This end housing bolts a small planetary gearbox under a machine plate and holds its output bearing; 5,000 are needed a year. From the mounting face at z = 0, the plate above has a 50 H7 bore and four M5 threads on a 70 mm circle at 45°; a 42 x 16 mm bearing has its upper face at z = -6 and is held both ways; a 35 x 7 mm lip seal ends at z = 3; and a steel ring gear, 59 mm outside, meets the housing at z = -26 with a 46 H7 bore, four M4 threads on a 52 mm circle at 45° and a 3 mm dowel standing 4 mm proud at (26, 0). The bearing pushes 4,160 N sideways and 380 N down at peak, the ring, with the motor hung on it, reacts with 36.5 N m, the mass should be low, and grease must stay in and splashes out.

Pilot, seal, bearing and spigot share one axis, so I turn the housing from 6061 and then mill the flange to 60 mm square, 7 mm thick. A 3 mm pilot locates it in the plate, and a 5 mm spigot centres the ring gear. The spigot's groove takes an O-ring of 1 mm cord and leaves 1.2 mm of wall over the bearing bore.

The bearing goes in from below against a thin web of 32 mm bore, and a circlip in a 44.5 mm groove carries the 380 N. The seal enters from above, on the web's other side.

The M4 screws share the diagonals with the mounting holes. Their 8 mm counterbores, 4.5 mm deep, cut into the pilot's edge, but most of its rim is left to locate. Between screw hole and bearing bore 2.75 mm of metal remains, and 1.5 mm at the circlip's groove. The dowel's hole is reamed to 3.02 mm, a slip fit, so the ring comes off again.

The part in FreeCAD (millimetres):

```python
"""Output housing. z = 0 is the mounting face."""

import math
import FreeCAD as App
import Part
from FreeCAD import Vector

FIT = 0.02  # play of a fit: taken off the pilot and the spigot, added to the dowel's hole
EDGE, RAMP = 0.4, 0.3  # lead-in chamfer; a lower step than RAMP is all chamfer
M4_CLEAR, M4_SINK = 4.5, 8
M5_CLEAR = 5.5
B3004_OUTSIDE, B3004_WIDTH = 42, 16
OUTPUT_SEAL_OUTSIDE, OUTPUT_SEAL_WIDTH = 35, 7
O_GROOVE_D = 44.4
O_GROOVE_W = 1.5
BORE_CLIP_GROOVE, BORE_CLIP_SLOT = 44.5, 1.85  # DIN 472 42 x 1.75
SQUARE, CORNER_D = 60, 80
BOLT_CIRCLE, BOLT_ANGLE = 70, 45
PILOT_D, PILOT_H = 50, 3
FLANGE_T = 7
HOLE_EDGE = 0.3  # chamfer of the mounting holes
BODY_D = 59
HOUSING_L = 26
SPIGOT_D = 46
HOUSING_SPIGOT_L = 5
SCREW_CIRCLE = 52
FRONT_SINK = 4.5
DOWEL_D, DOWEL_L, DOWEL_DEPTH, DOWEL_DRILL = 3, 10, 6, 2.8  # it keys the ring to the output housing, and lets it in one way up only
WEB_D = 32  # between seal and main bearing
MAIN_DEPTH = 6  # main bearing below the flange's face
PIN_RELIEF = 1
ORIGIN = Vector(0, 0, 0)
UP = Vector(0, 0, 1)
DOWN = Vector(0, 0, -1)


def polar(r, angle):
    return Vector(r * math.cos(math.radians(angle)), r * math.sin(math.radians(angle)), 0)


def circle_of(d, count, start=0):
    return [polar(d / 2, start + 360 * k / count) for k in range(count)]


def stepped(z, *steps, bore=False, edge=EDGE):
    """Corners (diameter, z) of a shaft or bore that rises from z by steps (diameter, up to); each outer edge is chamfered."""
    way, corners = -1 if bore else 1, []
    for k, (d, top) in enumerate(steps):
        below, above = (way * (d - steps[n][0]) / 2 if 0 <= n < len(steps) else math.inf for n in (k - 1, k + 1))
        low, high = (0 if not d else step if step < RAMP else min(edge, step / 2, (top - z) / 3) for step in (below, above))
        corners += [(d - 2 * way * low, z), (d, z + low)] if low > 0 else [(d, z)]
        corners += [(d, top - high), (d - 2 * way * high, top)] if high > 0 else [(d, top)]
        z = top
    return [corner for k, corner in enumerate(corners) if k == 0 or math.dist(corner, corners[k - 1]) > 1e-6]


def turned(outside, bore):
    """A turned piece, revolved from its half section."""
    points = [Vector(d / 2, 0, z) for d, z in outside + bore[::-1]]
    section = Part.Face(Part.makePolygon(points + points[:1]))
    return section.revolve(ORIGIN, UP, 360)


def groove(d0, d1, z, width):
    return turned([(d1, z), (d1, z + width)], [(d0, z), (d0, z + width)])


def square_flange(blank, z):
    """Four flats on the round blank, with their edges at z chamfered."""
    blank = blank.common(Part.makeBox(SQUARE, SQUARE, 2 * CORNER_D, Vector(-SQUARE / 2, -SQUARE / 2, -CORNER_D)))
    side = EDGE * math.sqrt(2)
    chamfers = []
    for k in range(4):
        bar = Part.makeBox(side, SQUARE, side, Vector(-side / 2, -SQUARE / 2, -side / 2))
        bar.rotate(ORIGIN, Vector(0, 1, 0), 45)
        bar.translate(Vector(SQUARE / 2, 0, z))
        bar.rotate(ORIGIN, UP, 90 * k)
        chamfers.append(bar)
    return blank.cut(chamfers)


BOLT_SPOTS = circle_of(BOLT_CIRCLE, 4, BOLT_ANGLE)
FRONT_SPOTS = circle_of(SCREW_CIRCLE, 4, BOLT_ANGLE)
DOWEL_SPOT = Vector(SCREW_CIRCLE / 2, 0, -HOUSING_L)
HOUSING_END = -HOUSING_L - HOUSING_SPIGOT_L
HOUSING_OUTSIDE = stepped(HOUSING_END, (SPIGOT_D - FIT, -HOUSING_L), (BODY_D, -FLANGE_T), (CORNER_D, 0), (PILOT_D - FIT, PILOT_H))
HOUSING_BORE = stepped(HOUSING_END, (B3004_OUTSIDE, -MAIN_DEPTH), (WEB_D, PILOT_H - OUTPUT_SEAL_WIDTH - EDGE), (OUTPUT_SEAL_OUTSIDE, PILOT_H), bore=True)
HOUSING_CLIP_Z = -MAIN_DEPTH - B3004_WIDTH - BORE_CLIP_SLOT
HOUSING_O_RING_Z = HOUSING_END + (HOUSING_SPIGOT_L - O_GROOVE_W) / 2
DOWEL_ROOM = DOWEL_L - DOWEL_DEPTH + EDGE


def dowel_hole(spot, d, depth):
    """Reamed from below at the spot, with room under the reamer."""
    return [
        Part.makeCylinder(d / 2, depth, spot),
        Part.makeCylinder(DOWEL_DRILL / 2, depth + PIN_RELIEF, spot),
    ]


housing = turned(HOUSING_OUTSIDE, HOUSING_BORE)
housing = square_flange(housing, 0)
housing = housing.cut(groove(B3004_OUTSIDE, BORE_CLIP_GROOVE, HOUSING_CLIP_Z, BORE_CLIP_SLOT))
housing = housing.cut(groove(O_GROOVE_D, SPIGOT_D, HOUSING_O_RING_Z, O_GROOVE_W))
for spot in BOLT_SPOTS:
    sink_r = M5_CLEAR / 2 + HOLE_EDGE
    housing = housing.cut(Part.makeCylinder(M5_CLEAR / 2, -HOUSING_END, spot, DOWN))
    housing = housing.cut(Part.makeCone(sink_r, 0, sink_r, spot, DOWN))
for spot in FRONT_SPOTS:
    housing = housing.cut(Part.makeCylinder(M4_CLEAR / 2, -HOUSING_END, spot, DOWN))
    # the heads' room is open through the pilot
    housing = housing.cut(Part.makeCylinder(M4_SINK / 2, FRONT_SINK + 2 * PILOT_H, spot - Vector(0, 0, FRONT_SINK)))
for hole in dowel_hole(DOWEL_SPOT, DOWEL_D + FIT, DOWEL_ROOM):
    housing = housing.cut(hole)

result = housing.removeSplitter()
Part.show(result)
```
